A gripper's pinion shaft normally runs free at its end, but when one jaw jams it is pushed sideways with up to 1,200 N, nearly at a standstill, and this piece must then support it. Measured from the lower face of an aluminium hub, the shaft's 8 mm end reaches 5.7 mm up into an 11 mm hole 6.4 mm deep, open at its top; the pinion, 20.8 mm over its teeth, ends 1.0 mm below that face, three racks pass with their tops 1.1 mm below it, and their arms sweep 0.3 mm above it outside the hub, on webs that pass 10.6 mm from the shaft's axis. Chips and coolant fall from above, the pinion must not climb its shaft, and 600 pieces are needed a year.

The bush is a standby bearing, wet and slow, so phosphor bronze against a steel shaft suits it. It is turned in one piece and tumbled.

The bore is 8.1 mm, which leaves the shaft free until it is pushed aside. Over about 5.7 mm of contact the full 1,200 N gives 1,200 / (8 x 5.7) = 26 MPa. Outside it measures 11.04 mm, a press fit of 0.04 mm in the hub, and it is 6 mm long above the flange, within the hole's 6.4 mm.

The flange does two jobs. At 20.6 mm across it roofs the pinion's teeth to within 0.1 mm of their tips, so what falls on it is shed past them; only coolant and fine grit that enter the hole's open top can still get down through the bore's 0.1 mm of play. At 0.8 mm thick it fills most of the 1.0 mm gap and lets the pinion float by only 0.2 mm, while the racks pass 0.3 mm under it and their webs 0.3 mm outside its rim. Chamfers of 0.3 mm lead the bush into the hub and the shaft into the bore.

CAD program (CadQuery, mm):

```python
"""Steady bush. Shut in between the housing's hub and the pinion."""

import cadquery as cq

EDGE = 0.3
STEADY = (8.1, 11, 6)  # a bush takes the shaft's end when one jaw meets the part first: bore, seat, length
STEADY_TIGHT = 0.04
STEADY_FLANGE = (20.6, 0.8)  # roofs the pinion's teeth and keeps it down: diameter, thickness


def turned(points):
    """A solid of revolution about Z from (radius, z) corners."""
    return cq.Workplane("XZ").polyline(points).close().revolve(360, (0, 0), (0, 1))


def bush_outline():
    """As (radius, z): the outside from the top down, and the bore. The flange's underside is z = 0."""
    bore, seat, (across, flange) = STEADY[0] / 2, (STEADY[1] + STEADY_TIGHT) / 2, STEADY_FLANGE
    top = flange + STEADY[2]
    return [(seat - EDGE, top), (seat, top - EDGE), (seat, flange), (across / 2, flange), (across / 2, 0)], [(bore + EDGE, 0), (bore, EDGE), (bore, top)]


outside, bore = bush_outline()
result = turned(outside + bore)
```
